This tube leads a focused laser beam and its shielding gas from a lens block down to the nozzle. Number needed: 300 a year, one per head.

Measure downward from the block's underside, which has an M20 × 1 thread 10 mm deep. The next nozzle piece seats at 84 mm. It comes with an M14 × 1 male thread 12 mm long and a 20 mm shoulder. Beam and weave together need 10 mm clear at the top and less further down. Gas is at 2 bar.

A split collar, 20 mm high with a 28 mm bore, clamps round the tube between 26 and 46 mm. It carries the wire guide, which can push sideways with 60 N at 74 mm. Spatter and heat come from below, and users unscrew the nozzle by hand.

Threads at both ends and a clamp between them make this a plain turned part. In 6061-T6 it is light on the robot's wrist and conducts heat up to the block.

The bore is 13 mm, 3 mm more than beam and weave need. Outside it is 28 mm to fit the collar, which leaves a 7.5 mm wall that the clamp cannot squeeze out of round.

The upper spigot has an M20 × 1 thread and is 8 mm long, so it ends before the block's thread does and the shoulder seats. A relief 18.4 mm across lets the thread run out. It is also the weakest section: 60 × 74 / 459 = 10 MPa.

Below 66 mm the outside tapers from 28 to 21 mm, close to the next piece's 20 mm shoulder, for a better view of the weld. The M14 × 1 thread there is 14 mm deep, 2 mm more than the spigot needs.

CAD program (CadQuery, mm):

```python
"""Nozzle tube."""

import cadquery as cq

BARREL_D, NOZZLE_Z = 28, (0, -84)  # joints of tube and cone
NOZZLE_THREADS = [(20, 1, 8), (14, 1, 12)]  # at each joint: diameter, pitch, length
BORE_D = 13
edge = 0.3  # chamfer on square outside corners

d, pitch, length = NOZZLE_THREADS[0]
barrel_r, bore_r = BARREL_D / 2, BORE_D / 2

# a lathe profile from (radius, z), anticlockwise
profile = [
    (bore_r, NOZZLE_Z[1]),
    (21 / 2, NOZZLE_Z[1]),
    (barrel_r, NOZZLE_Z[1] + 18),
    (barrel_r, -edge),
    (barrel_r - edge, 0),
    # the spigot, from its shoulder up: relief, thread and end
    (d / 2 - 0.8 * pitch, 0),
    (d / 2 - 0.8 * pitch, 2 * pitch),
    (d / 2 - edge, 2 * pitch),
    (d / 2, 2 * pitch + edge),
    (d / 2, length - 0.7),
    (d / 2 - 0.7, length),
    (bore_r + edge, length),
    (bore_r, length - edge),
]
tube = cq.Workplane("XZ").polyline(profile).close().revolve(360, (0, 0), (0, 1))

# tapped hole for the cone's spigot; its tap drill is the size of the bore
tap_d, _, tap_length = NOZZLE_THREADS[1]
tapped = cq.Workplane("XY", origin=(0, 0, NOZZLE_Z[1])).circle(tap_d / 2).extrude(tap_length + 2)

result = tube.cut(tapped)
```
